- Carries the foam mat over the air intake of a laboratory chiller. Once a month the user draws it out sideways, without tools, and washes both.
- Datum: deck z = 0; front of the condenser y = 0, forward positive; cabinet centre x = 0, right positive as seen from the rear.
- Condenser's finned face: x -147 to 123, z 14 to 314.
- Mat: 354 x 358 x 8 mm, bonded to the upstream (front) side.
- Room inside: louvres begin at y 10.4, a shelf lies at z 357.4, the right wall at x 179.6.
- Way out: a slot in the left wall, y -0.5 to 10, from the wall's foot at z -3.4 up to z 359.6. The wall's outer face is at x -180.8 and the front panel's at y 17. In use, no opening there may exceed 6 mm.
- Load: 200 Pa on a clogged mat, 25 N toward the condenser.
- 2,000 a year.

The frame has to slide, hold the mat flat and close its own slot. One sheet of 1.21 mm steel does all three with a single bend, so it is laser-cut flat and folded.

- **Windows.** Two openings of 131 x 300 mm leave 97 % of the finned width free. The 8 mm bar between them halves the span over which air pushes the mat toward the fins. On a clogged mat the bar takes about 8 N and alone would bow more than 2 mm, so it closes its 0.3 mm gap and rests on the fins. Spread along four of them, that load does no harm.
- **Flange.** The bent end covers the slot and laps the wall in front of it by almost 5 mm. That lap is also the stop when the frame is pushed home. The gap left at the rear edge is about 1 mm, at the top 3.2 mm and at the foot about 4 mm, all under the 6 mm allowed.
- **Tab.** It lies in the flange's plane, so it needs no second bend. It is 70 mm high and stands 15 mm in front of the front panel, where fingers can grip it.
- **Clearance.** The frame runs 0.3 mm clear of deck and condenser, and 0.07 mm of paint still leaves it free.
- **Finish.** Powder coat covers every face, because bare steel would rust with monthly washing. The cut edges are brushed to R0.2 on both sides of the flat sheet, before bending. Left square, they could cut the user's fingers and would hold little powder. The program draws them square.

The part in FreeCAD (millimetres):

```python
"""Filter frame, in the cabinet's coordinates: the brief's datum lies at x = 0, y = 603 (COIL_FRONT), z = 73.42 (DECK)."""

import math

import FreeCAD as App
import Part
from FreeCAD import Vector

DEPTH = 620
T, BASE_T = 1.21, 3.42  # 18 and 10 gauge, bent to an inner radius of one thickness
SIDE_X = 182
WALL_X = SIDE_X - T
CASTOR_H = 70
DECK = CASTOR_H + BASE_T
SHELF = 432
TRAY_Z = SHELF - T
FIN_T = 0.15
FIN_PITCH = 2
FIN_COUNT = 136
TUBE_PITCH = 30
PASSES = 10
FIN_X = ((FIN_COUNT - 1) * FIN_PITCH + FIN_T) / 2
FIN_H = PASSES * TUBE_PITCH
COIL_X, COIL_FRONT, COIL_Z = -12, 603, DECK + 14  # the condenser stands left of the cabinet's centre, and its fins begin 14 above the deck
FILTER_X = 177
FILTER_TAB = (DEPTH + 15, 160, 230)
FILTER_PLAY = 0.3  # the painted frame runs clear of deck and end plates
FILTER_Y = COIL_FRONT + FILTER_PLAY
Z = Vector(0, 0, 1)

tip, low, high = FILTER_TAB

# pulls out to the left by its tab; the flange shuts the slot
# all cut edges are brushed to R0.2 before bending; they are drawn square
start, end = DECK + FILTER_PLAY, TRAY_Z - 1
bend = Vector(-SIDE_X + 2 * T, FILTER_Y + 2 * T, start)
outer = Part.Arc(Part.Circle(bend, Z, 2 * T), math.pi, 1.5 * math.pi).toShape()
inner = Part.Arc(Part.Circle(bend, Z, T), math.pi, 1.5 * math.pi).toShape()
flange_out = Vector(-SIDE_X, DEPTH - 2, start)
flange_in = Vector(-WALL_X, DEPTH - 2, start)
side_out = Vector(FILTER_X, FILTER_Y, start)
side_in = Vector(FILTER_X, FILTER_Y + T, start)
section = Part.Wire([
    Part.makeLine(flange_out, Vector(-SIDE_X, bend.y, start)),
    outer,
    Part.makeLine(Vector(bend.x, FILTER_Y, start), side_out),
    Part.makeLine(side_out, side_in),
    Part.makeLine(side_in, Vector(bend.x, FILTER_Y + T, start)),
    inner,
    Part.makeLine(Vector(-WALL_X, bend.y, start), flange_in),
    Part.makeLine(flange_in, flange_out),
])
frame = Part.Face(section).extrude(Z * (end - start))

tab = Part.makeBox(T, 24, high - low, Vector(-SIDE_X, tip - 24, low))
corners = [e for e in tab.Edges if e.BoundBox.XLength > T / 2 and e.CenterOfMass.y > tip - 1]
frame = frame.fuse(tab.makeFillet(5, corners)).removeSplitter()

for s in (-1, 1):
    x = COIL_X + s * (FIN_X / 2 + 2) - (FIN_X - 4) / 2
    frame = frame.cut(Part.makeBox(FIN_X - 4, DEPTH - FILTER_Y, FIN_H, Vector(x, FILTER_Y, COIL_Z)))

result = frame
Part.show(result)
```
